Inside the bell-shaped rotor of a 36,000 rpm vacuum pump, a fixed column must hold the motor and the upper bearing, and lead about 150 W down into the base. Heights count from its seat, a 116 mm recess in the base with four M6 threads on a 102 mm circle: the 76 mm steel motor core fills 43 to 93 mm, with windings 14 mm beyond each end; a 20 × 37 × 9 bearing lies at 160 to 169 in a soft 37 × 2.5 mm ring squeezed to 2.15 mm; a gland, held by four M4 screws on a 51 mm circle, closes the top at 174. A 30 mm probe must read the bearing's temperature, seven leads leave at 18, a cable clip and an earth lug need places at the foot, the bearing's oil must return through grooves in the core's rim, not its 43 mm air gap, and the rotor leaves 130 mm across up to 127, then narrows from 88 to 64 at 155.5; 400 a year, in fore-vacuum.

Heat decides the material. From the core to the foot, 150 W through 43 mm of a ring 77 mm inside and 88 mm outside costs 150 × 0.043 / (167 × 0.00143) = 27 K in 6061. Stainless steel would cost ten times that.

I turn it in one piece, so that motor and bearing share an axis. The motor's bore is 0.1 mm tight. Aluminium outgrows steel by 11 millionths per kelvin, so the grip lasts for 0.1 / (0.000011 × 76) = 120 K of warming, and an M5 set screw backs it up.

The neck is 60 mm across, 2 mm clear of the rotor. Its 37.2 mm bearing seat has a 41.3 mm groove for the soft ring. A trough below catches the oil, and two 3 mm holes, slanted 26°, carry it out to the core's grooves.

A threaded hole from below brings the probe's tip to 12 mm under the bearing. There it reads the housing, not the bearing: through the soft ring alone, some 310 mm² of rubber at 0.2 W/mK, each watt costs 0.00215 / (0.2 × 0.00031) = 35 K. Oil standing in the 0.1 mm gap above the ring, some 340 mm² at 0.13 W/mK, cuts this to about 0.0001 / (0.13 × 0.00034) = 2.3 K, but a bearing that runs short of oil can lose that path just when it heats. A hot bearing shows late and too low, so the need is missed, and I find no 30 mm probe that surely meets it. A hole 12 mm deeper would gain only 0.012 / (167 × 0.0023) = 0.03 K per watt, as it still ends in the housing. A rigid tip against the bearing would pin what must float, and a sprung one would need a hole through the trough's floor, which could let oil down into the motor's air gap. The lead engineer must choose. Either the probe stays, with its alarm set from a trial run with a thermocouple on the bearing's outer ring, and a bearing short of oil still shows late; or a bead thermistor is glued to that ring instead, with its leads drawn down an oil return, and is renewed with each bearing. Until then I keep the hole. The leads have a 12 mm hole, and clip and lug an M4 thread each in the 8 mm flange.

The model, in OpenSCAD:

```openscad
// Spindle housing.

$fn = 96;
eps = 0.01;

M4_D = 4;
M4_PITCH = 0.7;
M4_CORE = 3.3;
M4_DEPTH = 10;
M5_D = 5;
M6_CLEAR = 6.6;
RUN_OUT = 2;  // pitches of drilled hole under a thread
FIT = 0.05;
MOTOR_GRIP = 0.1;
CHASSIS_H = 35;
SOCKET_ANGLE = 195;
BEARING_D = 37;
BEARING_W = 9;
BEARING_SEAT = 37.2;
UPPER_BEARING = 195;
DAMPER_D = 41.3;
DAMPER_W = 3.15;
MOTOR_D = 76;
MOTOR_L = 50;
MOTOR_AT = 78;
WINDING_H = 14;
HOUSING_D = 88;
HOUSING_NECK = 60;
HOUSING_H = 174;
HOUSING_FLANGE = 116;
HOUSING_T = 8;
HOUSING_PCD = 102;
HOUSING_ROOF = MOTOR_AT + MOTOR_L + WINDING_H + 11 - CHASSIS_H;
HOUSING_FLOOR = UPPER_BEARING - CHASSIS_H - 2;
SENSOR_PCD = 44;
SENSOR_L = 30;
GLAND_PCD = 51;
SHAFT_D = 24;
TROUGH_PCD = 32.5;
TROUGH_W = 4.5;
TROUGH_H = 3;
RETURN_D = 3;
RETURN_L = 48.5;
RETURN_SLANT = 26;
GROOVE_ANGLE = 60;
LEAD_ANGLE = SOCKET_ANGLE - 90;
CLIP_ANGLE = SOCKET_ANGLE - 40;
EARTH_ANGLE = SOCKET_ANGLE - 110;
LEAD_Z = 18;
LEAD_HOLE = 12;
LEAD_SEAT = 40.2;  // the spot face thins the wall to the grommet's groove
LEAD_SEAT_D = 18;
NOTCH_D = 19.05;
NOTCH_H = 8;
EYE_PCD = 108.5;
SENSOR_ANGLE = GROOVE_ANGLE + 90;

// Places on a bolt circle; their z points out of the face.
module on_circle(pcd, count, start = 0, z = 0, under = false) {
    for (i = [0 : count - 1])
        rotate([0, 0, start + i * 360 / count])
            translate([pcd / 2, 0, z])
                rotate([under ? 180 : 0, 0, 0])
                    children();
}

// A place whose z points outward and whose y points up.
module side(angle, radius, z) {
    rotate([0, 0, angle])
        translate([radius, 0, z])
            rotate([90, 0, 90])
                children();
}

module ring(d0, d1, z0, z1) {
    rotate_extrude($fn = 360)
        translate([d0 / 2, z0])
            square([(d1 - d0) / 2, z1 - z0]);
}

module drilled(d, depth) {
    translate([0, 0, -depth])
        cylinder(d = d, h = depth + eps);
}

module through_flange(d) {
    translate([0, 0, -eps])
        cylinder(d = d, h = HOUSING_T + 2 * eps);
}

module tapped_m4() {
    drilled(M4_D, M4_DEPTH);
    drilled(M4_CORE, M4_DEPTH + RUN_OUT * M4_PITCH);
}

module housing_blank() {
    low = MOTOR_AT - CHASSIS_H;
    high = low + MOTOR_L;
    floor_z = HOUSING_FLOOR;
    roof = HOUSING_ROOF;
    flange = HOUSING_FLANGE - 2 * FIT;
    throat = SHAFT_D + 1;
    bearing = UPPER_BEARING - CHASSIS_H;

    difference() {
        rotate_extrude($fn = 360)
            polygon([
                [(MOTOR_D + 1) / 2, 0],
                [flange / 2 - 0.8, 0],
                [flange / 2, 0.8],
                [flange / 2, HOUSING_T - 0.5],
                [flange / 2 - 0.5, HOUSING_T],
                [HOUSING_D / 2, HOUSING_T],
                [HOUSING_D / 2, roof],
                [HOUSING_NECK / 2, roof + 24],
                [HOUSING_NECK / 2, HOUSING_H - 0.5],
                [HOUSING_NECK / 2 - 0.5, HOUSING_H],
                [BEARING_SEAT / 2 + 0.5, HOUSING_H],
                [BEARING_SEAT / 2, HOUSING_H - 0.5],
                [BEARING_SEAT / 2, floor_z],
                [throat / 2, floor_z],
                [throat / 2, roof],
                [(MOTOR_D - 3) / 2, roof],
                [(MOTOR_D - 3) / 2, high],
                [(MOTOR_D - MOTOR_GRIP) / 2, high],
                [(MOTOR_D - MOTOR_GRIP) / 2, low],
                [(MOTOR_D + 1) / 2, low - 2]
            ]);
        // Damper groove
        ring(BEARING_D, DAMPER_D,
             bearing + (BEARING_W - DAMPER_W) / 2,
             bearing + (BEARING_W + DAMPER_W) / 2);
    }
}

difference() {
    housing_blank();

    on_circle(HOUSING_PCD, 4, 45) through_flange(M6_CLEAR);
    on_circle(GLAND_PCD, 4, 45, HOUSING_H) tapped_m4();
    on_circle(SENSOR_PCD, 1, SENSOR_ANGLE, HOUSING_ROOF, under = true) {
        tapped_m4();
        // the thermistor reaches up towards the upper bearing's seat
        drilled(M4_CORE, SENSOR_L + 1);
    }

    side(LEAD_ANGLE, LEAD_SEAT, LEAD_Z) {
        cylinder(d = LEAD_SEAT_D, h = HOUSING_D / 4);
        drilled(LEAD_HOLE, HOUSING_D / 4);
    }

    // the thermistor's pair passes the shoulder on which the stator seats
    on_circle(MOTOR_D - NOTCH_D - 0.5, 1, SENSOR_ANGLE, MOTOR_AT + MOTOR_L - CHASSIS_H, under = true)
        drilled(NOTCH_D, NOTCH_H);

    for (angle = [CLIP_ANGLE, EARTH_ANGLE])
        on_circle(EYE_PCD, 1, angle) through_flange(M4_D);

    // Motor lock
    side(LEAD_ANGLE, HOUSING_D / 2, MOTOR_AT + MOTOR_L / 2 - CHASSIS_H)
        drilled(M5_D, HOUSING_D / 4);

    // A trough catches the upper bearing's oil; two returns lead it past the motor's air gap
    ring(TROUGH_PCD - TROUGH_W, TROUGH_PCD + TROUGH_W, HOUSING_FLOOR - TROUGH_H, HOUSING_FLOOR + eps);
    on_circle(TROUGH_PCD, 2, GROOVE_ANGLE, HOUSING_FLOOR - TROUGH_H)
        rotate([0, -RETURN_SLANT, 0])
            translate([0, 0, TROUGH_H + 2])
                drilled(RETURN_D, RETURN_L);
}
```
